- Joins a meter socket's fifth jaw to a small wire terminal. It carries under 1 A.
- Datum: jaw bolt's axis, link's underside, x toward the terminal (mm).
- Below: an insulator with a groove 13.8 wide, ending at about x 11.7.
- On top: the jaw's foot, 13.4 x 19, held by an M5 bolt at x 0.
- Terminal collar round the link at x 20: two legs, each 1.5 thick and 6 apart, with windows 13.5 wide and 3.5 high. It must not come off the far end.
- The terminal screw, M5 at 2 N m, presses a wire onto the link between the legs with about 2 kN.
- Damp air, -30 to 60 °C. Yearly need: 50,000.

Current is no issue here; the screw is. Its 2 kN bends the link between the collar's legs, whose centres are 7.5 mm apart. With a section of 13 x 3 mm that gives 2,000 x 7.5 / 4 / 19.5 = about 190 MPa. Hard phosphor bronze takes that, resists damp and makes a good contact once tinned. Soft copper would bend.

The 13 mm width fits both the insulator's groove, which keys the link against turning, and the collar's windows. The collar slides on from the jaw's end. A head 16 mm wide starts just 0.2 mm beyond the collar and is too wide for the windows, so the collar stays on.

The bolt hole is 5.3 mm, a close fit that keeps the terminal in place. The part is flat with rounded corners, pierced and blanked in one die.

CAD program (build123d, mm):

```python
"""Terminal link."""

from build123d import *

SEAT_PLAY = 0.2
LINK_T, LINK_W, LINK_TAIL, LINK_HEAD_L, LINK_HEAD_W, BOLT_FIT = 3, 13, 11, 6, 16, 5.3
COLLAR_T = 1.5
COLLAR_X = 20
WIRE_WAY = 6
FROM_LEFT = (Align.MIN, Align.CENTER)

neck = COLLAR_X + WIRE_WAY / 2 + COLLAR_T + SEAT_PLAY
with BuildPart() as link:
    with BuildSketch():
        with Locations(((neck + LINK_HEAD_L - LINK_TAIL) / 2, 0)):
            RectangleRounded(neck + LINK_HEAD_L + LINK_TAIL, LINK_W, 1)
        with Locations((neck, 0)):
            RectangleRounded(LINK_HEAD_L, LINK_HEAD_W, 1, align=FROM_LEFT)
        Circle(BOLT_FIT / 2, mode=Mode.SUBTRACT)
    extrude(amount=LINK_T)

result = link.part
```
